- Closes one end of a drone's radio case.
- The case is an aluminium profile, 107 mm wide and 30 mm high outside, standing on a flat deck. The plate must not reach below it.
- Each end of the profile has four M2.5 threads, 7 mm deep, at (±50, ±11.5) from its centre.
- The radio is screwed to the case floor and slides in from the end, so the plate carries no weight and comes off for service.
- The joint is bedded in sealant against rain.
- Cables don't pass through here.
- Both ends are alike: 300 plates a year.

Nothing loads this cover except its screws and a careless hand, so flat sheet is enough. It is 5052-H32, which stands up to weather, cut by laser in one pass with its holes.

The outline is 107 x 30 mm, the same as the profile. It closes the whole end and finishes level with the case's underside, so the case still stands flat on the deck. Corners are rounded by 1 mm to spare fingers and cables.

The screws sit only 3.5 mm from the edges. Holes of 2.9 mm leave 2 mm of metal outside them and let the plate shift slightly to meet four threads at once.

Long edges run 100 mm between screws. At 2 mm thick the plate stays flat there while the sealant sets, where thin foil-like sheet would lift. It is symmetric, so it fits either end and either way round.

The model, in CadQuery:

```python
"""Radio end plate."""

import cadquery as cq

CLEAR = {2: 2.4, 2.5: 2.9, 3: 3.4, 4: 4.5}


def four(x, y):
    return [(x, y), (-x, y), (-x, -y), (x, -y)]


RADIO_W = 107
RADIO_H = 30
END_T = 2
END_SCREWS = four(RADIO_W / 2 - 3.5, RADIO_H / 2 - 3.5)

result = (
    cq.Workplane("XY")
    .rect(RADIO_W, RADIO_H)
    .extrude(END_T)
    .edges("|Z")
    .fillet(1)
    .faces(">Z")
    .workplane(origin=(0, 0, END_T))
    .pushPoints(END_SCREWS)
    .hole(CLEAR[2.5])
)
```
